Fingers and loose leads must be kept out of an ATV's steering gears, which lie open on a flat plate. Heights count from the plate, positions from the steering column's axis. The large gear, 124 mm across, turns between 8 and 24 mm up; its 50 mm hub rises on to 52 mm and has to stay free. The pinion, 44 mm across, turns 80 mm behind, and its 18 mm washer and screw reach 31 mm up. The plate has two M5 threads 48 mm behind the axis and 66 mm to each side. Its front edge lies only 32 mm ahead of the axis, so the large gear juts out over it. Loads are no more than a knock by hand; rain and dust get in. Five are needed each year.

At five a year a moulded cover cannot repay its tool, and a folded one would have open corners. Laser-sintered PA12 gives the closed, rounded shape directly.

The guard is a 2 mm shell, open below, that follows both gears. Inside, it leaves 3 mm around the large gear and 4 mm above it. A small dome, 24 mm across inside and 34 mm high, rises only over the pinion's screw, so the rest stays low. The hub passes through a 53 mm hole with 1.5 mm of play all round, too little for a finger.

At the front the guard fails its task on the plate as it is now. The plate ends 32 mm ahead of the axis and the shell's inside reaches 65 mm, so a gap 33 mm deep and about 120 mm wide stays open below, where fingers and leads can get into the large gear. A floor on the guard itself would catch on the gear as the guard is lowered over it. The plate's designer is therefore asked for a round nose of 68 mm radius about the axis, which the plate must have before the guard is made. The shell is 67 mm in radius outside, so its rim will stand on the nose and close the gap. On a plate without the nose, the large gear is not guarded from below.

Two ears, 4 mm thick and 14 mm wide, reach out to the M5 threads. The screws sit outside the shell and can be reached from above.

CAD program (build123d, mm):

```python
"""Gear guard. Stands on the steering plate, and keeps fingers and leads out of the gears"""

import math
from build123d import *

SIDES = (-1, 1)  # left, right
THICK = 6.35
CLEAR = {3: 3.4, 4: 4.5, 5: 5.5, 6: 6.6, 8: 9, 10: 10.5}  # clearance holes


def tan(a): return math.tan(math.radians(a))


RAIL_TUBE = (25, 2)
SERVO_GAP = 80
PLATE_Z = RAIL_TUBE[0] / 2
STEER_FACE = (16, 20)
STEER_GEAR_Z = 27
STEER_HUB = (50, 44)
GEAR_GUARD, GEAR_GUARD_SCREWS = (65, 32), [(48, -66), (48, 66)]  # radii inside; the front rim needs a plate nose of 68 radius to stand on
PINION_AT = (-28, 96)


def rounded_line(corners, radii, closed):
    """Straights between the corners, with a tangent arc at each that has a radius."""
    ends, edges = [], []
    for k, (b, radius) in enumerate(zip(corners, radii)):
        if not radius:
            ends.append((b, b))
            continue
        into, out = (b - corners[k - 1]).normalized(), (corners[(k + 1) % len(corners)] - b).normalized()
        reach = radius * tan(into.get_angle(out) / 2)
        ends.append((b - into * reach, b + out * reach))
        edges.append(Edge.make_tangent_arc(b - into * reach, into, b + out * reach))
    for k in range(0 if closed else 1, len(corners)):
        start, end = ends[k - 1][1], ends[k][0]
        assert (end - start).dot(corners[k] - corners[k - 1]) > 0, f"no room for the radii at {corners[k]}"
        edges.append(Edge.make_line(start, end))
    return Wire.combine(edges, 1e-6)[0]


def flat(wire):
    face = Face(wire)
    return face if face.normal_at().Z > 0 else -face


def face_of(corners):
    """A face inside corners (x, y) or (x, y, radius)."""
    return flat(rounded_line([Vector(*c[:2]) for c in corners], [c[2] if len(c) > 2 else 0 for c in corners], True))


def slot_face(start, end, width):
    with BuildSketch() as sketch:
        SlotCenterPoint((Vector(start) + end) / 2, end, width)
    return sketch.face()


CUT = Mode.SUBTRACT


def prism(outline, z0, z1, plane=Plane.XY, mode=Mode.ADD):
    extrude(plane.offset(z0) * (outline if isinstance(outline, Face) else face_of(outline)), z1 - z0, dir=plane.z_dir, mode=mode)


def boss(diameter, z0, z1, at=((0, 0),), plane=Plane.XY, mode=Mode.ADD):
    with Locations(*(plane.location * Pos(x, y, (z0 + z1) / 2) for x, y in at)):
        Cylinder(diameter / 2, abs(z1 - z0), mode=mode)


def holes(diameter, at=((0, 0),), z0=-700, z1=700, plane=Plane.XY):
    boss(diameter, z0, z1, at, plane, CUT)


def two_circles(radii, hull=False, second=PINION_AT):
    """Round a gear and its pinion."""
    with BuildSketch() as sketch:
        for at, r in zip(((0, 0), second), radii):
            with Locations(at):
                Circle(r)
        if hull:
            along = Vector(second)
            lean = math.degrees(math.acos((radii[0] - radii[1]) / along.length))
            sides = [along.normalized().rotate(Axis.Z, s * lean) for s in SIDES]
            add(face_of([tuple(p)[:2] for p in (sides[0] * radii[0], along + sides[0] * radii[1], along + sides[1] * radii[1], sides[1] * radii[0])]))
    return sketch.face()


over_gear, over_pinion, pinion = STEER_GEAR_Z + STEER_FACE[0] + 4 - PLATE_Z - THICK, 34, (SERVO_GAP, 0)
with BuildPart() as part:
    prism(slot_face(*GEAR_GUARD_SCREWS, 14), 0, 4)
    for wall, mode in ((2, Mode.ADD), (0, CUT)):
        prism(two_circles([r + wall for r in GEAR_GUARD], True, pinion), 0, over_gear + wall, mode=mode)
        boss(24 + 2 * wall, 0, over_pinion + wall, [pinion], mode=mode)
    holes(STEER_HUB[0] + 3)
    holes(CLEAR[5], GEAR_GUARD_SCREWS)

result = part.part
```
